Two linear ball bearings share each through bore of a slide's carriage, and something has to keep them apart.

- Bore: 28.575 mm diameter, 101.6 mm long, closed at both ends by flat covers.
- From each cover inward come a wiper 3.175 mm thick and a bearing 38.1 mm long, both 28.575 mm outside.
- A 15.85 mm shaft runs through the middle and must never be touched.
- The covers must not squeeze the bearings endwise. Total end play 0.3 to 0.5 mm.
- Load: only the drag of bearings and wipers along the bore. The payload does not pass through this piece.
- It is put in by hand from one end.
- Needed: 1,000 a year.

With almost no load, this piece has only its length to get right. The wipers and bearings take 82.55 mm of the 101.6 mm bore and leave 19.05 mm. I make the spacer 18.65 mm, which gives 0.4 mm of play in the stack.

It is turned from drawn 6061-T6 tube, so little more than facing and sizing is left to do. The outside is 28.375 mm, 0.1 mm clear all round, and slides in by hand. The 22.2 mm bore passes the shaft with 3.2 mm to spare on each side and leaves a 3.1 mm wall, which bears on the outer part of the bearings' end faces. All four edges are broken by 0.3 mm so that they don't scrape the carriage bore. It needs no finish.

CAD program (CadQuery, mm):

```python
"""Bearing spacer."""

import cadquery as cq

INCH = 25.4
EDGE = 0.3  # broken edge
CARRIAGE_L = 4.40 * INCH
COVER_T = 0.20 * INCH
BODY_L = CARRIAGE_L - 2 * COVER_T
BEARING_D, BEARING_L = 1.125 * INCH, 1.5 * INCH  # inch-series linear ball bearing for a 5/8 shaft
WIPER_T = INCH / 8
SPACER_D, SPACER_BORE = BEARING_D - 0.2, 7 / 8 * INCH
BEARING_PLAY = 0.4  # end play of a bore's stack, so that the covers never clamp the bearings
SPACER_L = BODY_L - 2 * (BEARING_L + WIPER_T) - BEARING_PLAY

spacer = (
    cq.Workplane("XY")
    .circle(SPACER_D / 2)
    .circle(SPACER_BORE / 2)
    .extrude(SPACER_L)
    .faces("<Z or >Z")
    .edges()
    .chamfer(EDGE)
)

result = spacer
```
